Design the removable lower end of an electronics housing on a back-worn frame. Taking it off gives access to the battery. Twenty a year.

Datum: the lower edge of the fixed upper shell, on the middle line, at the face of the back plate.
- At the datum height the upper shell is 86 mm wide, reaches 90 mm behind the plate and has a 1.6 mm wall.
- The plate narrows from 86 mm wide to 66 mm at 39 mm down, and bends away at 73.5 mm down.
- Two M3 threads in the 4 mm plate: 22 mm either side, 64 mm down.
- A 70 mm wide, 325 g battery ends 0.3 mm above the datum, between 2 and 24 mm behind the plate. It must not drop.
- A flanged round socket, 20 mm body, four M2.5 screws on a 25 mm square, faces rearward.
- A 5 mm lead with a grommet for a 9 mm hole leaves at the bottom, 7 mm right of the middle.

This cover combines a hollow shape, screw tubes and internal ledges, and only 20 a year are needed. Printed in PA12 powder it needs no mould, and the undercuts cost nothing.

The wall is 1.6 mm, flush with the shell above. The rear slopes in toward the plate, and the round socket sits on that slope in a 20.4 mm hole.

A 65 mm wide lip rises 5 mm inside the upper shell with 0.3 mm of play. In the shell's lowest 0.4 mm, where its inner face already turns into the slope, the play shrinks to 0.1 mm; if a print binds there, file that edge of the shell. The lip holds the upper edge, so two screws at the foot are enough. Their heads sit at the bottom of 6.4 mm tubes on a 4 mm floor, and an M3 × 8 then fills the plate's 4 mm of thread.

Two 4 mm thick gussets grow from the flanks and reach 8 mm under each side of the battery.

The lead's notch is open toward the plate, so a grommet already on its cable slides in, and the plate closes it. Each flank also has a 28 × 16 mm opening.

CAD program (CadQuery, mm):

```python
"""Lower cover.

x points right, y forward to the back plate, z up. The brief's datum lies at (0, 88, -53).
"""

import math
import cadquery as cq

J1_X = 105
CLEAR = {2.5: 2.9, 3: 3.4, 4: 4.5, 5: 5.5, 6: 6.6}
BACK_Y = 88
WALL, HOUSING_Y, SPLIT_Z = 1.6, -2, -53
HOUSING_FRONT = [(59, 110, 3), (59, 56, 4), (69, 40, 0), (69, -31, 0), (43, SPLIT_Z, 0), (33, -92, 20), (31, -126, 6)]
HOUSING_SIDE = [(52, 110, 6), (HOUSING_Y, 58, 6), (HOUSING_Y, SPLIT_Z, 0), (35, -126, 4)]
WINDOW = (65, 43)
SIDE_PORT, SIDE_PORT_AT = (28, 16), (46, -74)
FOOT_PORT, FOOT_PORT_X, GROMMET_LIP = 9, 7, 1.5  # a notch for the charging lead, closed by the back plate
FOOT_SCREW = (22, -117)
WELL_D, WELL_BORE, LIP = 10, 6.4, 5
SERVICE_DOWN, SERVICE_D, SERVICE_PITCH = 34, 20, 25
LEDGE, LEDGE_Y = (27, 16, 4), 75  # inner edge, height and thickness of the lower cover's two ledges under the pack
SIDES = (1, -1)  # right, left


def both(points):
    """Each point and its mirror image across x = 0."""
    return [(s * x, y) for x, y in points for s in SIDES]


SLOPE_ANGLE = math.atan2(HOUSING_SIDE[3][0] - HOUSING_Y, SPLIT_Z - HOUSING_SIDE[3][1])
SERVICE = cq.Plane(
    origin=(0, HOUSING_Y + SERVICE_DOWN * math.sin(SLOPE_ANGLE), SPLIT_Z - SERVICE_DOWN * math.cos(SLOPE_ANGLE)),
    xDir=(1, 0, 0),
    normal=(0, -math.cos(SLOPE_ANGLE), -math.sin(SLOPE_ANGLE)),
)  # in the housing
FOOT = (FOOT_PORT_X, BACK_Y - FOOT_PORT / 2 - GROMMET_LIP, HOUSING_SIDE[-1][1])  # in the housing


def rounded(outline, corners):
    """A polygon of (x, y, corner radius), drawn on the workplane outline."""
    for i, (x, y, r) in enumerate(corners):
        corner = cq.Vector(x, y)
        a = (cq.Vector(*corners[i - 1][:2]) - corner).normalized()
        b = (cq.Vector(*corners[(i + 1) % len(corners)][:2]) - corner).normalized()
        half = a.getAngle(b) / 2
        start = corner + a * (r / math.tan(half))
        outline = outline.lineTo(start.x, start.y) if i else outline.moveTo(start.x, start.y)
        if r:
            middle = corner + (a + b).normalized() * (r / math.sin(half) - r)
            end = corner + b * (r / math.tan(half))
            outline = outline.threePointArc((middle.x, middle.y), (end.x, end.y))
    return outline.close()


def symmetric(half):
    """The corners of a right half, from the top down, and their mirror images."""
    return [*half, *[(-x, y, r) for x, y, r in half[::-1]]]


def housing_body(inset=0):
    """The control housing as one solid, or with an inset the room in it, open toward the back plate."""
    past = BACK_Y + 20
    front = rounded(cq.Workplane("XZ", origin=(0, BACK_Y + inset, 0)), symmetric(HOUSING_FRONT))
    side = rounded(
        cq.Workplane("YZ"),
        [(past, HOUSING_SIDE[0][1], 0), *HOUSING_SIDE, (past, HOUSING_SIDE[-1][1], 0)],
    )
    if inset:
        front = front.offset2D(-inset, "intersection")
        side = side.offset2D(-inset, "intersection")
    return front.extrude(past).intersect(side.extrude(J1_X, both=True))


def wells(body, points, end, floor):
    """Tubes that lead the housing's screws down to a plate at y = end."""
    plate = cq.Workplane("XZ", origin=(0, end, 0))
    tubes = plate.pushPoints(points).circle(WELL_D / 2).extrude(end - HOUSING_Y)
    screws = cq.Workplane("XZ", origin=(0, end, 0)).pushPoints(points).circle(CLEAR[3] / 2).extrude(floor)
    bores = (
        cq.Workplane("XZ", origin=(0, end - floor, 0))
        .pushPoints(points)
        .circle(WELL_BORE / 2)
        .extrude(end - floor - HOUSING_Y)
    )
    return body.union(tubes.intersect(housing_body(WALL / 2))).cut(screws).cut(bores)


def flank(z):
    return HOUSING_FRONT[4][0] - 1 + (z - SPLIT_Z) * (HOUSING_FRONT[4][0] - HOUSING_FRONT[5][0]) / (SPLIT_Z - HOUSING_FRONT[5][1])


part = housing_body().cut(housing_body(WALL))
part = part.cut(cq.Workplane("XY", origin=(0, 0, SPLIT_Z)).rect(400, 400).extrude(200))

# a lip tucks under the shell
y = HOUSING_Y + WALL + 0.3
lip = (
    cq.Workplane("YZ")
    .polyline([
        (y, SPLIT_Z + LIP),
        (y, SPLIT_Z),
        (y - 1, SPLIT_Z),
        (y + 2, SPLIT_Z - LIP),
        (y + 4, SPLIT_Z - LIP),
        (y + 2, SPLIT_Z),
        (y + 2, SPLIT_Z + LIP),
    ])
    .close()
    .extrude(WINDOW[0] / 2, both=True)
)
part = part.union(lip)

for s in SIDES:
    corners = [(LEDGE[0], SPLIT_Z), (flank(SPLIT_Z), SPLIT_Z), (flank(SPLIT_Z - LEDGE[1]), SPLIT_Z - LEDGE[1]), (LEDGE[0], SPLIT_Z - WALL)]
    ledge = (
        cq.Workplane("XZ", origin=(0, LEDGE_Y, 0))
        .polyline([(s * x, z) for x, z in corners])
        .close()
        .extrude(LEDGE[2] / 2, both=True)
    )
    part = part.union(ledge)

part = wells(part, both([FOOT_SCREW]), BACK_Y, 4)

# for a grommet in the foot, open toward the back plate
notch = (
    cq.Workplane("XY", origin=FOOT)
    .center(0, FOOT_PORT / 2)
    .slot2D(2 * FOOT_PORT, FOOT_PORT, 90)
    .extrude(WALL + 1)
)
part = part.cut(notch)

service = cq.Workplane(SERVICE).workplane(offset=-WALL - 1).circle((SERVICE_D + 0.4) / 2).extrude(WALL + 2)
service_screws = (
    cq.Workplane(SERVICE)
    .workplane(offset=-WALL - 1)
    .rarray(SERVICE_PITCH, SERVICE_PITCH, 2, 2)
    .circle(CLEAR[2.5] / 2)
    .extrude(WALL + 2)
)
part = part.cut(service).cut(service_screws)

side_ports = (
    cq.Workplane("YZ", origin=(0, *SIDE_PORT_AT))
    .rect(*SIDE_PORT)
    .extrude(J1_X, both=True)
    .edges("|X")
    .fillet(5)
)
part = part.cut(side_ports)

result = part
```
